Front housing of a generator controller on an indoor cabinet door; 3,000 a year. Millimetres from the face's centre, seen from the front; heights are ahead of the door.
- Door: cut-out 190 x 93, Ø4.5 holes at (±104, ±43). No fixings visible. Room 250 x 120 x 20.
- Keypad film 218.4 x 99.4, bonded at height 14, edges guarded.
- Key stems Ø3.5, ending at 14: (0, ±23, ±69, ±92; −36), (91.5; ±12, 36), (±39.5; 5). Film sinks up to 0.57 there.
- Lamps Ø3, ending at 13.5: (−49, −35.5, −22, 9.5, 32.5; 18), (±49, ±22.5; −18.5), (−86; −11.5), (63; −31), (84; −7.5, 16.5).
- Display 50.3 x 19, front at 11, behind a 56 x 20 x 1 pane; both at (0; 5).
- Circuit board 192 x 87, front at 3, M3 holes at (0, ±87; ±23), (40.5; 26.5), (46.5; −39.8).
- Loads: 5 N per key; 80 N forward through the board. 480 V behind.

So many seats at fixed heights, 3,000 times a year, suit one injection moulding. With 480 V behind it I use ABS V0. All features draw front to back. The walls, 2.5 and 3.5 mm thick, have 1.5° of draft on both faces, so they stay even; the floor is 3 mm.

A 1 mm recess guards the film's edge. Each key has a dish 20 x 17 mm, 0.8 mm deep, which covers the 0.57 mm of sink, and a 4.4 mm hole for the stem. Lamp and stem holes are flared inside, so the board drops in without hunting.

The pane gets a pocket 56.4 x 20.4 mm, 1.1 mm deep, round a 52 x 17 mm window. That leaves a glue ledge on all sides.

Eight 8 mm posts, 8 mm tall, hold the board and take blind holes for M3 inserts. At the corners, 8 mm bosses take M4 studs from behind, with a 6 mm counterbore for a steel collar. Ribs tie these bosses to the walls.

The part in FreeCAD (millimetres):

```python
"""Bezel.

z = 0 is the front of the rim and the door is at z = -15, so a height ahead of the door is z + 15.
x and y run right and up from the face's centre, seen from the front; only TERMINALS and POSTS are seen from behind, and FACE_POSTS mirrors them.
"""

import math

import FreeCAD as App
import Part
from FreeCAD import Vector

WIDTH, HEIGHT, DEPTH, CORNER = 224, 105, 15, 4
DRAFT, RIB_DRAFT, PIN_DRAFT = 1.5, 1, 0.5
RIM, RECESS, EDGE = 2.5, 1, 0.8
SIDE_WALL, LONG_WALL = 2.5, 3.5
FLOOR, ROOT = 3, 0.8
POCKET_X, POCKET_WALL, RIB_DROP = 97.5, 1.8, 3  # ribs that part off the stud pockets and tie the bosses to the walls
BOSS_D, PAD_D, PAD_X, PAD_Y = 8, 4.5, 95.5, 49.5  # stud bosses, and ejector pads on the long walls
STUDS = [(x, y) for x in (-104, 104) for y in (-43, 43)]  # M4, beside a door cut-out of 190 x 93
COLLAR_D = 6
STUD_IN, COLLAR_T = 9, 1  # the nut clamps the door on the steel collar, so the plastic bears no preload
INSERT_D = 4
INSERT_HOLE = 6.5
KEY_PITCH, KEY_ROW, KEY_RISE, KEY_COLUMN, ARROW_X = 23, -36, 24, 91.5, 39.5
WINDOW_Y = 5
WINDOW_W = 52
WINDOW_H = 17
KEYS = {
    **{name: (n * KEY_PITCH, KEY_ROW) for name, n in
       (("start", -4), ("stop", -3), ("generator", -1), ("open", 0), ("mains", 1), ("manual", 3), ("off", 4))},
    **{name: (KEY_COLUMN, KEY_ROW + n * KEY_RISE) for n, name in enumerate(("auto", "test", "horn"), 1)},
    "left": (-ARROW_X, WINDOW_Y), "right": (ARROW_X, WINDOW_Y)}
SWITCHES = list(KEYS.values())
AMBER = [(x, 18) for x in (-49, -35.5, -22, 9.5, 32.5)]  # which reading is on the display
GREEN = [(-86, -11.5), *[(x, -18.5) for x in (-49, -22.5, 22.5, 49)], (63, -31), (84, -7.5), (84, 16.5)]  # engine, line diagram, modes
LAMP_HOLE = 3.8
LEAD_IN = 0.7
FACE_R = 1
DISH_W, DISH_H, DISH_R, DISH_DEPTH, STEM_HOLE = 20, 17, 2, 0.8, 4.4  # a key flexes into its dish until its switch bottoms
FILTER_W = 56
FILTER_H = 20
FILTER_PLAY = 0.2
FILTER_SEAT = 1.1
DISPLAY_H = 19
DISPLAY_PLAY = 0.5
SWITCH_H = 11
DISPLAY_BOARD_AT = RECESS + SWITCH_H
PITCH, FINE_PITCH, UPPER_ROW, LOWER_ROW = 5.08, 3.81, 35, -31
TERMINALS = {  # plug headers on a second board behind the first; only their places, which come first, serve here, to set two posts
    "Serial": ((-74.5, 37), 4, FINE_PITCH, 180),
    "Input": ((-40.5, UPPER_ROW), 8, PITCH, 0),
    "Sender": ((5.5, UPPER_ROW), 4, PITCH, 0),
    "Supply": ((72, UPPER_ROW), 4, PITCH, 0),
    "Output": ((-46.5, LOWER_ROW), 10, PITCH, 180),
    "Current": ((8.5, LOWER_ROW), 2, PITCH, 180),
    "Generator": ((38, LOWER_ROW), 3, PITCH, 180),
    "Mains": ((67.5, LOWER_ROW), 5, PITCH, 180)}
POSTS = [*[(x, y) for x in (-87, 0, 87) for y in (-23, 23)], (TERMINALS["Input"][0][0], 26.5), (TERMINALS["Output"][0][0], -39.8)]
FACE_POSTS = [(-x, y) for x, y in POSTS]
INSIDE = -(RECESS + FLOOR)  # z of the floor's inner face


def drafted_block(width, height, corner, rise):
    """Rounded block from the back edge up, its sides drafted inwards."""
    x, y = width / 2 - corner, height / 2 - corner
    inset = rise * math.tan(math.radians(DRAFT))
    low, high = -DEPTH, -DEPTH + rise
    a, b = width / 2, height / 2
    across = Part.Face(Part.makePolygon([
        Vector(-a, -y, low), Vector(a, -y, low),
        Vector(a - inset, -y, high), Vector(-a + inset, -y, high), Vector(-a, -y, low)]))
    along = Part.Face(Part.makePolygon([
        Vector(-x, -b, low), Vector(-x, b, low),
        Vector(-x, b - inset, high), Vector(-x, -b + inset, high), Vector(-x, -b, low)]))
    parts = [along.extrude(Vector(2 * x, 0, 0))]
    for cx, cy, turn in ((x, y, 0), (-x, y, 90), (-x, -y, 180), (x, -y, 270)):
        centre = Vector(cx, cy, low)
        quarter = Part.makeCone(corner, corner - inset, rise, centre, Vector(0, 0, 1), 90)
        parts.append(quarter.rotated(centre, Vector(0, 0, 1), turn))
    return across.extrude(Vector(0, 2 * y, 0)).multiFuse(parts).removeSplitter()


def block(width, height, rise, x, y, z, corner=0):
    """Upright block centred on x, y, from z up."""
    shape = Part.makeBox(width, height, rise, Vector(x - width / 2, y - height / 2, z))
    if corner:
        shape = shape.makeFillet(corner, [e for e in shape.Edges if e.BoundBox.ZLength > rise / 2])
    return shape


def rib(x, y, width, height):
    """Rib that widens towards the floor."""
    low = RIB_DROP - DEPTH
    spread = (INSIDE - low) * math.tan(math.radians(RIB_DRAFT))
    wires = []
    for z, grow in ((low, 0), (INSIDE, spread)):
        a, b = width / 2 + grow, height / 2 + grow
        wires.append(Part.makePolygon([
            Vector(x - a, y - b, z), Vector(x + a, y - b, z),
            Vector(x + a, y + b, z), Vector(x - a, y + b, z), Vector(x - a, y - b, z)]))
    return Part.makeLoft(wires, True, True)


def pins(places, d, z, rise, draft):
    """Round pins from z up, narrowing by the draft."""
    top = d / 2 - rise * math.tan(math.radians(draft))
    return [Part.makeCone(d / 2, top, rise, Vector(x, y, z)) for x, y in places]


bezel = drafted_block(WIDTH, HEIGHT, CORNER, DEPTH)
bezel = bezel.makeFillet(EDGE, [e for e in bezel.Edges if abs(e.CenterOfMass.z) < 1e-4])
bezel = bezel.cut(block(WIDTH - 2 * RIM, HEIGHT - 2 * RIM, RECESS, 0, 0, -RECESS, FACE_R))
cavity = drafted_block(WIDTH - 2 * SIDE_WALL, HEIGHT - 2 * LONG_WALL, CORNER - SIDE_WALL, DEPTH - RECESS - FLOOR)
cavity = cavity.makeFillet(ROOT, [e for e in cavity.Edges if abs(e.CenterOfMass.z - INSIDE) < 1e-4])
bezel = bezel.cut(cavity)

# stud bosses with their ribs, and ejector pads
ribs = [rib(x, 0, POCKET_WALL, HEIGHT - LONG_WALL) for x in (-POCKET_X, POCKET_X)]
ribs += [rib(x, y, 2 * (STUDS[-1][0] - POCKET_X), POCKET_WALL) for x, y in STUDS]
bezel = bezel.multiFuse(ribs).removeSplitter()
pads = [(x, y) for x in (-PAD_X, PAD_X) for y in (-PAD_Y, PAD_Y)]
bosses = pins(STUDS, BOSS_D, -DEPTH, DEPTH - RECESS - FLOOR, -RIB_DRAFT)
bosses += pins(pads, PAD_D, -DEPTH, DEPTH - RECESS - FLOOR, -RIB_DRAFT)
bezel = bezel.multiFuse(bosses).removeSplitter()
bezel = bezel.cut(pins(STUDS, INSERT_D, COLLAR_T - DEPTH, STUD_IN, PIN_DRAFT))
bezel = bezel.cut([Part.makeCylinder(COLLAR_D / 2, COLLAR_T, Vector(x, y, -DEPTH)) for x, y in STUDS])

# posts for the boards
posts = pins(FACE_POSTS, BOSS_D, -DISPLAY_BOARD_AT, DISPLAY_BOARD_AT - RECESS - FLOOR, -RIB_DRAFT)
bezel = bezel.multiFuse(posts).removeSplitter()
# only the posts meet the floor in full circles
roots = [e for e in bezel.Edges if len(e.Vertexes) == 1 and abs(e.CenterOfMass.z - INSIDE) < 1e-4]
bezel = bezel.makeFillet(ROOT, roots)
bezel = bezel.cut(pins(FACE_POSTS, INSERT_D, -DISPLAY_BOARD_AT, INSERT_HOLE, PIN_DRAFT))

# openings for the display, the keys and the lamps
bezel = bezel.cut(block(FILTER_W + 2 * FILTER_PLAY, FILTER_H + 2 * FILTER_PLAY, FILTER_SEAT,
                        0, WINDOW_Y, -RECESS - FILTER_SEAT))
bezel = bezel.cut(block(WINDOW_W, WINDOW_H, FLOOR, 0, WINDOW_Y, INSIDE))
bezel = bezel.cut(block(WINDOW_W, DISPLAY_H + 2 * DISPLAY_PLAY, DISPLAY_PLAY, 0, WINDOW_Y, INSIDE))
for places, d in ((SWITCHES, STEM_HOLE), (AMBER + GREEN, LAMP_HOLE)):
    bezel = bezel.cut([Part.makeCylinder(d / 2, FLOOR, Vector(x, y, INSIDE)) for x, y in places])
    bezel = bezel.cut([Part.makeCone(d / 2 + LEAD_IN, d / 2, LEAD_IN, Vector(x, y, INSIDE)) for x, y in places])
bezel = bezel.cut([block(DISH_W, DISH_H, DISH_DEPTH, x, y, -RECESS - DISH_DEPTH, DISH_R) for x, y in SWITCHES])

result = bezel.removeSplitter()
Part.show(result)
```
